- Side plate of a humanoid's chest: it carries one arm's shoulder drive and ties base and top together.
- Datum: top of the base plate, middle of the chest's depth.
- Base: three M4 screws from below, at −30, 0 and 30. Top plate: underside at 332, two M4 at ±20.
- Shoulder drive, from inside: axis at 295, 70 across, pilot 55, six M3 threads on a 63 circle, at 22.5, 67.5, 157.5, 202.5, 247.5 and 337.5° from the top, counter-clockwise seen from outside. The arm turns 7 outboard of its seat.
- Front sheet and rear stays: faces 40 from the middle; M4 at 39, 125 and 220 in front, at 125 and 220 behind.
- Edge screws, outboard of the drive's seat: base 1.3, top plate 2, sheet and stays 1.
- Fan 50 square, centred at 65; two M4 on its 40 mm pitch. Its duct: M3 at ±31.
- Covers: M3 at ±22, height 20, and ±14, height 241.
- Arm: up to 80 N m, in any direction.
- Either side of the body. 100 a year.

Four neighbours screw into this plate's edges, and that sets the thickness: 8 mm takes an M4 thread edge-on. 6061-T6 plate is strong enough and mills quickly.

At the shoulder a round recess from inside thins it to 6, so the arm clears the outer face by 1 mm. The top plate's two threads are tapped only 7 deep, for M4 × 12 screws, which hold over 6 mm: for M4 × 16 they would be 11 deep, run past the recess's edge and touch the drive's seat. Their drill goes 8.2 deep and leaves 0.35 mm to that seat. A 47 mm hole serves the fan.

Between fan and shoulder the plate stays whole, because an arm held out sideways bends it there. Windows would save about 130 g but leave two 14 mm strips, each with an M4 hole in its edge. Alone they would see 80,000 / 223 mm³ = 359 MPa, above the 276 at which 6061 yields. The neighbours can't be counted on there: the front sheet's top screw, at 220, relieves only what lies below it, and the top plate merely ties this plate to its twin, which the other arm may push the same way. Whole, the plate is 80 mm wide at 220, less the two holes in its edges, and sees 80,000 / 785 mm³ = 102 MPa.

At the fan hole 27 mm remain beside the duct's threads, which alone would see 80,000 / 288 mm³ = 278 MPa. There the front sheet and stays, screwed on above it at 125 and 220, carry part of the moment. I would confirm that share with a load test.

Threads for sheet, stays and covers are mirrored front to back, so the same plate, turned round, fits the other side.

CAD program (OpenSCAD, mm):

```openscad
/* Torso side, drawn in its place on the robot's left: x outward from the body's middle, y to the back, z up from the floor.
The brief's datum, the top of the base plate in the middle of the chest's depth, is at y = 0, z = 1225. */

$fn = 96;
FINE = 240;  // facets of the large bores
EPS = 0.01;

SHOULDER_Z = 1520;
LEAD_IN = 0.5;
M4_PITCH = 0.7;
M3_CLEARANCE = 3.4;
M3_COUNTERBORE = 6;
PX = [1, 0, 0];
NX = [-1, 0, 0];
PY = [0, 1, 0];
NY = [0, -1, 0];
PZ = [0, 0, 1];
NZ = [0, 0, -1];

// the arm's drive
DRIVE_OD = 70;
MOUNT_PCD = 63;
MOUNT_GRIP = 2.7;
PLATE = 6;  // thickness of the link that it seats on
PILOT_D = 55;

BASE_Z = 1215;
BASE_T = 10;
SIDE_X = 148;
SIDE_T = 8;
SIDE_HALF = 40;
TOP_Z = 1557;
TOP_HALF = 25;
TOP_T = 6;
BULKHEAD_T = 3;
CORNER_Z = 1536;
CORNER_R = 10;
FLOOR_Z = BASE_Z + BASE_T;
SIDE_OUT = SIDE_X + SIDE_T;
SEAT_X = SIDE_OUT - PLATE;

FAN_D = 50;
FAN_PITCH = 40;
FAN_Z = 1290;

// mouths of the tapped holes
SIDE_BOLTS = [for (y = [-30, 0, 30]) [SIDE_X + 3.3, y, FLOOR_Z]];
TOP_BOLTS = [for (y = [-20, 20]) [SIDE_X + SIDE_T / 2, y, TOP_Z]];
BULKHEAD_Z = [1264, 1350, 1445];
SHELL_BOLTS = [for (y = [-22, 22]) [SIDE_OUT, y, 1245]];
SEAT_BOLTS = [for (y = [-14, 14]) [SIDE_OUT, y, 1466]];
FAN_BOLTS = [for (s = [-1, 1]) [SIDE_OUT, s * FAN_PITCH / 2, FAN_Z + s * FAN_PITCH / 2]];
DUCT_BOLTS = [for (y = [-31, 31]) [SIDE_OUT, y, FAN_Z]];

// Turns z along way, at a point.
module aim(at, way) {
    translate(at)
        rotate([0, acos(way[2]), atan2(way[1], way[0])])
            children();
}

// Holes from the mouths along way.
module drill(mouths, way, d, depth) {
    for (p = mouths)
        aim(p, way)
            translate([0, 0, -EPS])
                cylinder(d = d, h = depth + EPS);
}

// Blind M4 holes; reach is the screw's length beyond its grip.
module thread(mouths, way, reach) {
    run_out = 1.5 * M4_PITCH;
    depth = reach + run_out;
    drill(mouths, way, 4 - M4_PITCH, depth + run_out + 0.1);
    drill(mouths, way, 4, depth);
}

module outline() {
    turn = atan2(SIDE_HALF - TOP_HALF, TOP_Z - CORNER_Z);
    steps = 12;
    half = concat(
        [[0, FLOOR_Z], [SIDE_HALF, FLOOR_Z]],
        [for (k = [0:steps])
            [SIDE_HALF - CORNER_R + CORNER_R * cos(turn * k / steps),
             CORNER_Z - CORNER_R * tan(turn / 2) + CORNER_R * sin(turn * k / steps)]],
        [[TOP_HALF, TOP_Z], [0, TOP_Z]]);
    hull() {
        polygon(half);
        mirror([1, 0]) polygon(half);
    }
}

// Pilot bore and screw holes in the link that carries the drive.
module drive_seat() {
    aim([SEAT_X, 0, SHOULDER_Z], PX)
        translate([0, 0, -EPS]) {
            cylinder(d = PILOT_D, h = PLATE + 2 * EPS, $fn = FINE);
            cylinder(r1 = PILOT_D / 2 + LEAD_IN + EPS, r2 = PILOT_D / 2, h = LEAD_IN + EPS, $fn = FINE);
        }
    // two screws where the link's load comes in, none at the drive's own two
    holes = [for (k = [0, 1, 3, 4, 5, 7])
        let (a = 22.5 + k * 45)
        [0, -MOUNT_PCD / 2 * sin(a), SHOULDER_Z + MOUNT_PCD / 2 * cos(a)]];
    drill([for (p = holes) p + [SIDE_OUT, 0, 0]], NX, M3_COUNTERBORE, PLATE - MOUNT_GRIP);
    drill([for (p = holes) p + [SEAT_X + MOUNT_GRIP, 0, 0]], NX, M3_CLEARANCE, MOUNT_GRIP + EPS);
}

difference() {
    translate([SIDE_X, 0, 0])
        rotate([90, 0, 90])
            linear_extrude(SIDE_T)
                outline();

    aim([SIDE_X - EPS, 0, SHOULDER_Z], PX)
        cylinder(d = DRIVE_OD + 1, h = SIDE_T - PLATE + EPS, $fn = FINE);
    // no windows above it: the arm's moment needs the whole width
    aim([SIDE_X - EPS, 0, FAN_Z], PX)
        cylinder(d = FAN_D - 3, h = SIDE_T + 2 * EPS, $fn = FINE);
    drive_seat();

    thread(SIDE_BOLTS, PZ, 16 - (BASE_T - 4.5));
    thread(TOP_BOLTS, NZ, 12 - TOP_T);  // short, so that their threads end before the shoulder's recess
    thread([for (z = BULKHEAD_Z) [SIDE_X + SIDE_T / 2 - 1, -SIDE_HALF, z]], PY, 10 - BULKHEAD_T);
    thread([for (z = BULKHEAD_Z) [SIDE_X + SIDE_T / 2 - 1, SIDE_HALF, z]], NY, 10 - BULKHEAD_T);

    drill(concat(SHELL_BOLTS, SEAT_BOLTS, DUCT_BOLTS), NX, 3, SIDE_T + EPS);
    drill(FAN_BOLTS, NX, 4, SIDE_T + EPS);
}
```
